- Job: carry the shaft seal of a servo motor and hold the front bearing's outer ring in place.
- Datum: the motor's flange face and axis.
- Bracket: a 66 mm recess with its floor at the datum, inside a pilot that stands 5 mm ahead. Four M3 threads on a 59 mm circle at 45°.
- Bearing: outer ring 47 mm, its front face 0.5 mm behind the datum. It pushes forward with 90 N of preload.
- O-ring: 1.5 mm cord round the bearing, on a floor 1.0 mm behind the datum.
- Shaft seal: 36 mm outside, 7 mm wide.
- Turning parts: shaft 20 mm; a circlip that sweeps 28 mm, up to 0.7 mm ahead.
- Limit: the coupling starts 10 mm ahead.
- Oil and coolant in front. 20,000 a year.

A ring with pockets and bosses, needed by the thousand, is die-cast in A380. Its seal seat, rim, back and land are then turned.

The land stands 0.7 mm proud of the back and reaches the bearing first. The back therefore stays 0.2 mm off the bracket: the ring is clamped, and the O-ring is squeezed from 1.5 to 1.2 mm. The cost is that the casting bridges from its screws to the land, so the screws must be tightened lightly, to 0.5 N m.

The nose is 41 mm across and ends 9.4 mm ahead, 0.6 mm short of the coupling. Behind the seal a 31 mm bore clears the circlip.

Eight pockets, 3 mm deep, leave a floor of 1.8 mm and keep the casting from having one thick ring. The screw seats are sunk 2.5 mm below the front, so low heads stay within the pilot's height.

The part in FreeCAD (millimetres):

```python
"""Seal housing. Z = 0 is the motor's flange face and Z runs rearward, so what lies ahead is negative; a name in _X is a station along Z."""

import math

import FreeCAD as App
import Part
from FreeCAD import Vector

STOCK = 0.5  # on cast and sawn faces that are machined
CORE_DRAFT = 3
LEAD_IN = 0.4
CLEAR = {2.5: 2.9, 3: 3.4, 4: 4.5, 6: 6.6}
FRONT_BEARING, FRONT_BEARING_X = (20, 47, 14, 28.6), 0.5  # 6204
OIL_SEAL = (20, 36, 7)
PILOT_H = 5
RECESS_D = 66  # its floor is level with the flange face
SHOULDER_D = 40
RETAINER_PCD = 59
SEAL_RIM_D = RECESS_D - 0.1
SEAL_BACK_X, SEAL_LAND_D = -0.2, FRONT_BEARING[1] - 0.2  # its back stays off the bracket, so its land clamps the outer ring
NOSE_D, NOSE_X, NOSE_BORE, NOSE_EDGE, NOSE_ROOT = 41, -9.4, 31, 1.2, 1.5  # ends 0.6 short of the coupling
SEAL_POCKET_R, SEAL_POCKET_H, SEAL_RIB_W, SEAL_POCKET_BLEND = (21.6, 29.8), 3, 4.8, 0.8
SEAL_POCKET_CORNER = 1.2
SEAL_SCREW_X, SEAL_SCREW_POCKET, SEAL_SCREW_BOSS = -2.5, 7, 12


def revolved(points):
    """Round piece, from the (radius, z) corners of its half section."""
    corners = [Vector(r, 0, z) for r, z in points]
    half = Part.Face(Part.makePolygon(corners + corners[:1]))
    return half.revolve(Vector(0, 0, 0), Vector(0, 0, 1), 360)


def circles(shape, radius):
    """Circular edges of one radius."""
    return [e for e in shape.Edges if isinstance(e.Curve, Part.Circle) and abs(e.Curve.Radius - radius) < 0.01]


def four(shape, start=0):
    """Four copies around Z."""
    return [shape.rotated(Vector(0, 0, 0), Vector(0, 0, 1), start + 90 * i) for i in range(4)]


def unit(v):
    return Vector(v).normalize()


def arc(start, middle, end):
    return Part.Arc(start, middle, end).toShape()


def pocket_outline(radius, z):
    """Pocket between the ribs at 0 and 45 degrees. The corner centres stay put, so a larger corner radius widens it all round."""
    inner = SEAL_POCKET_R[0] + SEAL_POCKET_CORNER
    outer = SEAL_POCKET_R[1] - SEAL_POCKET_CORNER
    side = SEAL_RIB_W / 2 + SEAL_POCKET_CORNER
    boss = SEAL_SCREW_BOSS / 2 + SEAL_POCKET_CORNER
    screw_r = RETAINER_PCD / 2
    along, across = unit(Vector(1, 1, 0)), unit(Vector(-1, 1, 0))
    origin, screw, down = Vector(0, 0, 0), along * screw_r, Vector(0, -1, 0)

    # Corner centres, counterclockwise from the inner end of the rib on X
    a = Vector(math.sqrt(inner**2 - side**2), side, 0)
    b = Vector(math.sqrt(outer**2 - side**2), side, 0)
    angle = math.pi / 4 - math.acos((outer**2 + screw_r**2 - boss**2) / (2 * outer * screw_r))
    c = Vector(outer * math.cos(angle), outer * math.sin(angle), 0)
    d = along * (screw_r - math.sqrt(boss**2 - side**2)) - across * side
    e = along * math.sqrt(inner**2 - side**2) - across * side

    # Centre, directions to the two ends of the corner arc, centre of the wall that follows (None if flat)
    corners = [
        (a, unit(a * -1), down, None),
        (b, down, unit(b), origin),
        (c, unit(c), unit(screw - c), screw),
        (d, unit(screw - d), across, None),
        (e, across, unit(e * -1), origin),
    ]
    edges = []
    for i, (p, n1, n2, centre) in enumerate(corners):
        edges.append(arc(p + n1 * radius, p + unit(n1 + n2) * radius, p + n2 * radius))
        q, n3 = corners[(i + 1) % 5][:2]
        start, end = p + n2 * radius, q + n3 * radius
        if centre is None:
            edges.append(Part.LineSegment(start, end).toShape())
        else:
            middle = centre + unit((start - centre) + (end - centre)) * (start - centre).Length
            edges.append(arc(start, middle, end))
    outline = Part.Wire(edges)
    outline.translate(Vector(0, 0, z))
    return outline


def slot_outline(x1, x2, radius, z):
    """Slot along X, from its end centres."""
    return Part.Wire([
        Part.LineSegment(Vector(x1, -radius, z), Vector(x2, -radius, z)).toShape(),
        arc(Vector(x2, -radius, z), Vector(x2 + radius, 0, z), Vector(x2, radius, z)),
        Part.LineSegment(Vector(x2, radius, z), Vector(x1, radius, z)).toShape(),
        arc(Vector(x1, radius, z), Vector(x1 - radius, 0, z), Vector(x1, -radius, z)),
    ])


def make_seal_housing(as_cast=False):
    """Carries the oil seal, and is the front bearing's retainer."""
    rim_r, seat_r, land_r, floor = SEAL_RIM_D / 2, OIL_SEAL[1] / 2, SEAL_LAND_D / 2, NOSE_X + OIL_SEAL[2] + 0.3
    draft = math.tan(math.radians(2 * CORE_DRAFT))

    housing = revolved([(NOSE_BORE / 2, SEAL_BACK_X), (SHOULDER_D / 2, SEAL_BACK_X), (SHOULDER_D / 2 + 0.2, FRONT_BEARING_X + STOCK), (land_r + 0.4, FRONT_BEARING_X + STOCK),
                        (land_r + STOCK, SEAL_BACK_X + STOCK), (rim_r + STOCK, SEAL_BACK_X + STOCK), (rim_r + 0.3, -PILOT_H), (NOSE_D / 2 + 0.3, -PILOT_H), (NOSE_D / 2, NOSE_X - STOCK),
                        (seat_r - 0.3, NOSE_X - STOCK), (seat_r - 0.75, floor - STOCK), (NOSE_BORE / 2 + 0.25, floor - STOCK)])
    housing = housing.makeFillet(NOSE_ROOT, circles(housing, NOSE_D / 2 + 0.3))
    housing = housing.makeFillet(NOSE_EDGE, circles(housing, NOSE_D / 2))

    # Eight pockets between ribs
    top, depth = SEAL_POCKET_H - PILOT_H, SEAL_POCKET_H + 1
    pocket = Part.makeLoft([pocket_outline(SEAL_POCKET_CORNER, top),
                            pocket_outline(SEAL_POCKET_CORNER + depth * draft, top - depth)], True, True)
    pocket = pocket.makeFillet(SEAL_POCKET_BLEND, [e for e in pocket.Edges if e.CenterOfMass.z > top - 0.01])
    opposite = pocket.mirror(Vector(0, 0, 0), Vector(1, -1, 0))
    housing = housing.cut(four(pocket) + four(opposite))

    # Screw seats, open to the rim
    x1, x2 = RETAINER_PCD / 2, RETAINER_PCD / 2 + 6
    seat_h = PILOT_H + SEAL_SCREW_X
    seat = Part.makeLoft([slot_outline(x1, x2, SEAL_SCREW_POCKET / 2, -PILOT_H),
                          slot_outline(x1, x2, SEAL_SCREW_POCKET / 2 - seat_h * draft, SEAL_SCREW_X)], True, True)
    housing = housing.cut(four(seat, 45))
    if as_cast:
        return housing

    # Turned: land, back, rim, nose, seal seat H8
    turned = revolved([(0, FRONT_BEARING_X), (land_r, FRONT_BEARING_X), (land_r, SEAL_BACK_X), (rim_r - LEAD_IN, SEAL_BACK_X), (rim_r, SEAL_BACK_X - LEAD_IN), (rim_r, NOSE_X),
                       (seat_r + 0.3, NOSE_X), (seat_r, NOSE_X + 0.8), (seat_r, floor), (0, floor)])
    housing = housing.common(turned)
    hole = Part.makeCylinder(CLEAR[3] / 2, 2 * PILOT_H, Vector(RETAINER_PCD / 2, 0, -PILOT_H))
    return housing.cut(four(hole, 45))


result = make_seal_housing()
Part.show(result)
```
